Each rotor pod of a small quadcopter needs a lid over its gears that lets cooling air in. Seen from above, it should pass for the bell of a larger motor. Datum: rotor axis, z = 0 on the pod's rim, x along the arm. Millimetres.

1. The pod is 24 across outside and 21.8 inside at the rim.
2. A gear 11.2 across turns below z −0.7. Its 4.3 hub rises through the middle. A pinion's shaft, 6.75 toward the hinge, reaches z −0.1.
3. The propeller's hub turns above z 2.9.
4. Two slots through the pod's floor (z −3.9 to −5.1), 2.9 wide, lie at y ±9.2 to ±10.8. Beside them stand posts whose outer faces are at y ±9.2 and whose undersides are at z −9.6. Below them the pod is free down to its bottom, at z −12.6.
5. It goes on without tools and stays on in a crash, but can be released for repair.
6. 400,000 a year.

Staying on in a crash rules out a plain friction fit, so two hooks reach through the floor slots and catch squarely under the posts. Each bends about 0.4 mm over almost 9 mm, under 1 % strain, which ABS accepts. There is 0.15 mm of room past the catch so that the hook surely drops home. The hooks taper from 3 mm wide at the rim to pass the 2.9 mm slots.

The lid is a shallow cone 22.4 mm across and 2.4 mm high, which leaves 0.5 mm under the propeller's hub. Its wall is 1.1 mm, and a 7 mm hole clears the gear's hub.

Six windows give it the look of a slotted motor bell and let the propeller's air in. Two spokes lie in line with the arm, so two windows come right above the hooks. A pin pushed through releases them, and in the mould fingers through the same windows form the catches without slides. Silver paint finishes the effect.

The part in FreeCAD (millimetres):

```python
"""Pod cap."""

import FreeCAD as App
import Part
from FreeCAD import Vector
from math import radians, tan

SHUT_OFF = 3  # the lean of an edge where steel shuts on steel in the mould
Z_POD_TOP = 35.6
Z_CAP_TOP = 38
CAP_D = 22.4
CAP_FLAT_D = 14
CAP_HOLE = 7
CAP_WALL = 1.1
WINDOWS = 6
WINDOW_IN, WINDOW_OUT, WINDOW_HALF = 4.9, 9.4, 2.35
HOOK_R = 9.2
HOOK_T = 0.9
HOOK_BARB = 0.4
Z_CATCH = 26
HOOK_ROOT, HOOK_ROOM = 3, 0.15  # a hook's width at the cap's rim, and its room past the catch
Z_AXIS = Vector(0, 0, 1)


def slope(angle):
    return tan(radians(angle))


def closed(points):
    return Part.makePolygon(points + points[:1])


def section(points, y=0):
    return Part.Face(closed([Vector(x, y, z) for x, z in points]))


def both_ends(x0, half0, x1, half1, z):
    return closed([Vector(x0, -half0, z), Vector(x1, -half1, z), Vector(x1, half1, z), Vector(x0, half0, z)])


def upright_edges(shape, x):
    """The edges along Z that stand at x."""
    return [e for e in shape.Edges
            if e.BoundBox.ZLength > 1 and abs(e.CenterOfMass.x - x) < 0.01]


def make_pod_cap():
    """Origin: on the pod's rim."""
    top, rim, catch = Z_CAP_TOP - Z_POD_TOP, CAP_D / 2, Z_CATCH - Z_POD_TOP

    window = Part.Face(both_ends(WINDOW_IN, 1.35, WINDOW_OUT, WINDOW_HALF, -1)).extrude(Vector(0, 0, top + 1))
    window = window.makeFillet(1.3, upright_edges(window, WINDOW_IN))
    window = window.makeFillet(0.4, upright_edges(window, WINDOW_OUT))
    mouth = Part.Face(both_ends(WINDOW_OUT - 1, WINDOW_HALF - 0.2, rim + 1, WINDOW_HALF + 0.75, 1.05))
    window = window.fuse(mouth.extrude(Vector(0, 0, top - 1.05))).removeSplitter()

    # its square catch holds the cap in a crash; a pin through the window over it lets go
    ledge, crest, back = catch - HOOK_ROOM, HOOK_R - HOOK_BARB, HOOK_R + HOOK_T
    hook = section([(WINDOW_OUT, -0.9), (back + 0.45, -0.9), (back, catch - 1.8), (HOOK_R + 0.15, catch - 1.8), (crest, catch - 0.6),
                    (crest, ledge), (HOOK_R, ledge)], -HOOK_ROOT).extrude(Vector(0, 2 * HOOK_ROOT, 0))
    z_end = catch - 2
    inset = abs(z_end) * slope(SHUT_OFF)
    half = HOOK_ROOT / 2
    hook = hook.common(Part.makeLoft([both_ends(7, half, 12, half, 0),
                                      both_ends(7 + inset, half - inset, 12 - inset, half - inset, z_end)], True, True))

    cap = section([(CAP_HOLE / 2, top), (CAP_FLAT_D / 2, top), (rim - 0.1, 1.3), (rim, 0), (10.8, 0), (10.6, -0.9), (9.3, -0.9), (9.2, 0.65),
                   (CAP_FLAT_D / 2 - 0.1, top - CAP_WALL), (CAP_HOLE / 2, top - CAP_WALL)]).revolve(Vector(), Z_AXIS, 360)
    for i in range(WINDOWS):
        cap = cap.cut(window.rotated(Vector(), Z_AXIS, 30 + i * 360 / WINDOWS))
    hooks = [hook.rotated(Vector(), Z_AXIS, angle) for angle in (90, 270)]
    return cap.multiFuse(hooks).removeSplitter()


result = make_pod_cap()
Part.show(result)
```
